One half of a toy-size gear case, 60,000 a year. The same part serves left and right, turned over.

Datum: wheel-shaft axis on the joint face; x to the nose, z away from the joint (mm).
- Other half: two 1.5 pegs, 2 long, at (8.1, ±8.4); 1.7 tapping screws at (−24.2, ±8.3), reaching z 5.5.
- Shaft: 5.4, passing right through. Its 7.6 collar ends at z 7.5 and must be stopped there against 40 N.
- Pin: 2, at (−11.5, 0), fixed in the other half, ending at z 8.4. Its gear ends at z 7.5, with a recess 4.3 wide and 0.8 deep.
- Gears sweep radius 9.4 round the shaft, 7.3 round the pin.
- Motor: 20.1, flats 15.1 apart, axis along x in the joint face. Its front is at x −26.8, with a 6.15 nose. A strap 0.8 thick with an eye 6 wide pulls it home from x −31.7.
- Outside: hanging plate at z 9.25, M3 screws at (−20.3, ±8.75); deck at y 11.6.

Moulded ABS suits 60,000 a year: it is tough and holds its size well enough for gear centres. The shell is symmetrical about the x axis, so one mould serves both sides of the car. Walls are 1.4 mm, and about 1.2 mm round the motor, with 0.7° of draft.

A 9 mm pad at z 7.6 stops the shaft's collar after 0.1 mm of play. Round the pin a 4 mm spigot rises to z 6.8, into the gear's recess, and gives the pin's end a deeper seat than the wall could. Its socket is 2.06 mm, a loose fit, because the other half holds the pin.

The peg holes have 0.2 mm of play. The screws cut their own thread in 1.35 mm holes in solid corner blocks.

Behind the gears a neck takes half the motor with 0.2 mm of play, and a 6.25 mm hole centres its nose. A 4.4 mm wide hook on the neck, with a ramp behind, catches the strap's eye. A window under its lip lets the mould open without a slide there.

The part in CadQuery (millimetres):

```python
"""Inner case, with z away from the joint. THRUST_Z and PIN_FOOT count the other way, so the code turns their signs."""

from math import radians, sqrt, tan
import cadquery as cq

DRAFT = 0.7
LEAD_IN = 0.4
CASE_FRONT, CASE_BACK, CASE_H, CASE_W, CASE_WALL, CASE_CORNER, CASE_EDGE = 11.3, -26.8, 23.2, 18.5, 1.4, 5, 0.5
NECK_END, NECK_R, NECK_W = -37, 11.4, 17.7
LUG_L, LUG_W, LUG_T, LUG_HOLE = 5, 5, 2.6, 2.8
MOUNT_X, MOUNT_PITCH, MOUNT_HOLE = -20.3, 17.5, 3.1  # the TT gearmotor's mounting holes
BLOCK_FRONT, BLOCK_Y, BLOCK_CORNER = -17.6, 5.6, 2.5  # corner blocks round the screws
CASE_SCREW_AT = (-24.2, 8.3)
CASE_SCREW_PILOT = 1.35
PEG_AT, PEG_D, PEG_L, PEG_BOSS_D, PEG_PLAY = (8.1, 8.4), 1.5, 2, 3.4, 0.2  # pegs locate the halves
HOOK_X, HOOK_W, HOOK_POST, HOOK_LIP, HOOK_T, HOOK_RAMP = -31.7, 4.4, 1.2, 1.2, 1, 1.6
THRUST_D = 9
SPIGOT_D = 4
SPIGOT_H = 0.8
MODULE = 0.5
THIRD_PINION, OUTPUT_WHEEL = (14, 0.2), (32, -0.2)
PIN_X = -MODULE * (THIRD_PINION[0] + OUTPUT_WHEEL[0]) / 2
END_PLAY = 0.1
GEAR_PLAY = 0.15
THRUST_Z = -7.6
PIN_D = 2
PIN_FOOT, PIN_PLAY, PIN_END_PLAY = -8.4, 0.06, 0.2  # the press stops with the pin's free end at PIN_FOOT; the outer socket takes the length's tolerance
SHAFT_D = 5.4
MOTOR_D = 20.1
MOTOR_AF = 15.1
CAN_T = 0.6
MOTOR_PLAY = 0.2
NOSE_D = 6.15
NOSE_PLAY = 0.1
STRAP_T = 0.8


def above_and_below(x, y):
    return [(x, y), (x, -y)]


def level(z):
    return cq.Workplane("XY", origin=(0, 0, z))


def neck_end():
    return cq.Workplane("YZ", origin=(NECK_END, 0, 0))


def flatted(workplane, diameter, across_flats):
    """A circle with two flats, above and below."""
    r, h = diameter / 2, across_flats / 2
    w = sqrt(r**2 - h**2)
    return (
        workplane.moveTo(-w, -h)
        .lineTo(w, -h)
        .threePointArc((r, 0), (w, h))
        .lineTo(-w, h)
        .threePointArc((-r, 0), (-w, -h))
        .close()
    )


def gear_room():
    """The outline of the room for the gears, at the parting."""
    return (
        cq.Sketch()
        .push([((CASE_FRONT + CASE_BACK) / 2, 0)])
        .rect(CASE_FRONT - CASE_BACK - 2 * CASE_WALL, CASE_H - 2 * CASE_WALL)
        .reset()
        .vertices(">X")
        .fillet(CASE_CORNER - CASE_WALL)
        .reset()
        .push(above_and_below(CASE_BACK, CASE_H))
        .rect(2 * (BLOCK_FRONT - CASE_BACK), 2 * (CASE_H - BLOCK_Y), mode="s")
        .reset()
        .vertices(cq.selectors.BoxSelector((BLOCK_FRONT - 1, -BLOCK_Y - 1, -1), (BLOCK_FRONT + 1, BLOCK_Y + 1, 1)))
        .fillet(BLOCK_CORNER)
        .reset()
    )


def case_half():
    """What both halves share, open toward -z."""
    top, neck_top, lip_z = CASE_W / 2, NECK_W / 2, NECK_W / 2 + STRAP_T + END_PLAY
    slope = tan(radians(DRAFT))

    neck_front = CASE_BACK + CASE_WALL / 2
    neck_side = (
        cq.Workplane("XZ")
        .polyline([(NECK_END, 0), (neck_front, 0), (neck_front, neck_top), (NECK_END + neck_top * slope, neck_top)])
        .close()
        .extrude(CASE_H / 2, both=True)
    )
    neck = neck_end().circle(NECK_R).extrude(neck_front - NECK_END).intersect(neck_side)

    # takes a size 130 motor
    can_z = MOTOR_AF / 2 - CAN_T
    seat_side = (
        cq.Workplane("XZ")
        .polyline([
            (NECK_END, -top),
            (CASE_BACK + (can_z + top) * slope, -top),
            (CASE_BACK + (can_z - top) * slope, top),
            (NECK_END, top),
        ])
        .close()
        .extrude(CASE_H / 2, both=True)
    )
    seat_d, seat_af = MOTOR_D + MOTOR_PLAY, MOTOR_AF + MOTOR_PLAY
    seat = flatted(neck_end(), seat_d, seat_af).extrude(CASE_BACK + CASE_WALL - NECK_END).intersect(seat_side)

    room = (
        level(0)
        .placeSketch(gear_room())
        .extrude(top - CASE_WALL, taper=DRAFT)
        .faces(">Z")
        .edges()
        .fillet(CASE_EDGE)
    )

    plan = (
        cq.Sketch()
        .push([((CASE_FRONT + CASE_BACK) / 2, 0)])
        .rect(CASE_FRONT - CASE_BACK, CASE_H)
        .reset()
        .vertices(">X")
        .fillet(CASE_CORNER)
        .reset()
    )
    half = (
        level(0)
        .placeSketch(plan)
        .extrude(top, taper=DRAFT)
        .faces(">Z")
        .edges("not <X")
        .fillet(CASE_EDGE)
        .union(neck)
        .cut(room)
        .cut(seat)
    )

    # the seat's lead-in
    mouth = flatted(neck_end(), seat_d + 2 * LEAD_IN, seat_af + 2 * LEAD_IN).workplane(offset=2 * LEAD_IN)
    half = half.cut(flatted(mouth, seat_d - 2 * LEAD_IN, seat_af - 2 * LEAD_IN).loft())

    # centres the motor by its nose
    half = (
        half.copyWorkplane(cq.Workplane("ZY", origin=(CASE_BACK, 0, 0)))
        .pushPoints([(0, 0)])
        .cskHole(NOSE_D + NOSE_PLAY, NOSE_D + NOSE_PLAY + 2 * LEAD_IN, 90, 2 * CASE_WALL)
    )

    half = half.union(
        level(0)
        .pushPoints(above_and_below(*PEG_AT))
        .circle(PEG_BOSS_D / 2)
        .extrude(top - CASE_WALL, taper=-DRAFT)
    )

    lug = (
        level(0)
        .moveTo(CASE_FRONT + (LUG_L - CASE_WALL / 2) / 2, 0)
        .rect(LUG_L + CASE_WALL / 2, LUG_W)
        .moveTo(CASE_FRONT + LUG_L / 2, 0)
        .circle(LUG_HOLE / 2)
        .extrude(LUG_T / 2)
        .edges("|Z and >X")
        .fillet(1)
    )
    half = half.union(lug)

    # the strap's hook, with a ramp behind and a window under its lip
    back = HOOK_X - HOOK_POST
    hook = (
        cq.Workplane("XZ")
        .polyline([
            (back - HOOK_RAMP, neck_top), (HOOK_X, neck_top), (HOOK_X, lip_z), (HOOK_X + HOOK_LIP, lip_z),
            (HOOK_X + HOOK_LIP, lip_z + HOOK_T), (back, lip_z + HOOK_T),
        ])
        .close()
        .extrude(HOOK_W / 2, both=True)
    )
    window = cq.Workplane("XY", origin=(HOOK_X + HOOK_LIP / 2, 0, 0)).box(
        HOOK_LIP, HOOK_W, lip_z, centered=(True, True, False)
    )
    half = half.union(hook).cut(window)

    mounts = (
        cq.Workplane("YX", origin=(MOUNT_X, 0, top))
        .pushPoints([(MOUNT_PITCH / 2, 0), (-MOUNT_PITCH / 2, 0)])
        .circle(MOUNT_HOLE / 2)
        .extrude(top, taper=-DRAFT)
    )
    return half.cut(mounts)


top, floor, spigot_z = CASE_W / 2, CASE_W / 2 - CASE_WALL, -THRUST_Z - SPIGOT_H
case = case_half()

# takes the shaft's inward thrust
case = case.union(level(-THRUST_Z).circle(THRUST_D / 2).extrude(floor + THRUST_Z))

# carries the pin's free end, and reaches into the third gear
case = case.union(level(spigot_z).moveTo(PIN_X, 0).circle(SPIGOT_D / 2).extrude(floor - spigot_z, taper=-DRAFT))
socket_d = PIN_D + PIN_PLAY
case = (
    case.copyWorkplane(cq.Workplane("YX", origin=(PIN_X, 0, spigot_z)))
    .pushPoints([(0, 0)])
    .cskHole(socket_d, socket_d + LEAD_IN, 90, PIN_END_PLAY - PIN_FOOT - spigot_z)
)

case = case.copyWorkplane(level(top)).pushPoints([(0, 0)]).hole(SHAFT_D + GEAR_PLAY)

case = case.cut(
    level(0).pushPoints(above_and_below(*PEG_AT)).circle((PEG_D + PEG_PLAY) / 2).extrude(PEG_L + LEAD_IN)
)
case = case.cut(
    level(PEG_L + LEAD_IN).pushPoints(above_and_below(*PEG_AT)).circle(PEG_D / 2).extrude(top, taper=DRAFT)
)

case = case.copyWorkplane(level(top)).pushPoints(above_and_below(*CASE_SCREW_AT)).hole(CASE_SCREW_PILOT)

result = case
```
